Needed: the rear end plate of a smoke duct, which reduces the duct to a smaller outlet tube.

- Duct: rectangular steel tube, 100 x 200 mm outside, 6 mm wall, outside corners of radius 12, sawn square.
- Outlet tube: 80 x 160 mm outside, 74 x 154 mm inside with inner corners of radius 3. It stands on the plate's rear face, on the duct's centre line, and is 220 mm long.
- An extractor hose hangs 100 N on the tube's far end.
- Flow 0.42 m³/s, suction up to 3 kPa, with dust that should find no ledge where plate and tube meet.
- Both joints airtight, with nothing beyond the duct's sides.
- Two per machine, 400 a year.

The plate joins two steel tubes by welding, so it is laser-cut from 3 mm S235. Outside it measures 96 x 196 mm with corners of radius 8. The 2 mm step to the duct's edge takes the outer fillet weld.

The opening is 74 x 154 mm with corners of radius 3, exactly the outlet tube's bore. Air and dust meet no lip there, and the tube's whole wall stands on metal.

The hose's moment is 100 x 220 = 22,000 N·mm, or about 138 N at the tube's top and bottom walls. Those stand 14 mm inside the duct's bore. Over 80 mm of width the plate sees 138 x 14 / 120 = 16 MPa, so 3 mm is ample.

The model, in FreeCAD:

```python
"""Duct outlet."""

import FreeCAD as App
import Part
from FreeCAD import Vector

DUCT_W = 100
DUCT_H = 200
DUCT_CAP = 3
SPIGOT = (80, 160, 3, 220)


def oblong(w, h, r, depth):
    """A w x h block centred in x and z, from y = 0 to depth, its corners rounded by r."""
    box = Part.makeBox(w, depth, h, Vector(-w / 2, 0, -h / 2))
    return box.makeFillet(r, [e for e in box.Edges if e.BoundBox.YLength > depth / 2])


plate = oblong(DUCT_W - 4, DUCT_H - 4, 8, DUCT_CAP)
opening = oblong(SPIGOT[0] - 2 * SPIGOT[2], SPIGOT[1] - 2 * SPIGOT[2], SPIGOT[2], DUCT_CAP)

result = plate.cut(opening)
Part.show(result)
```
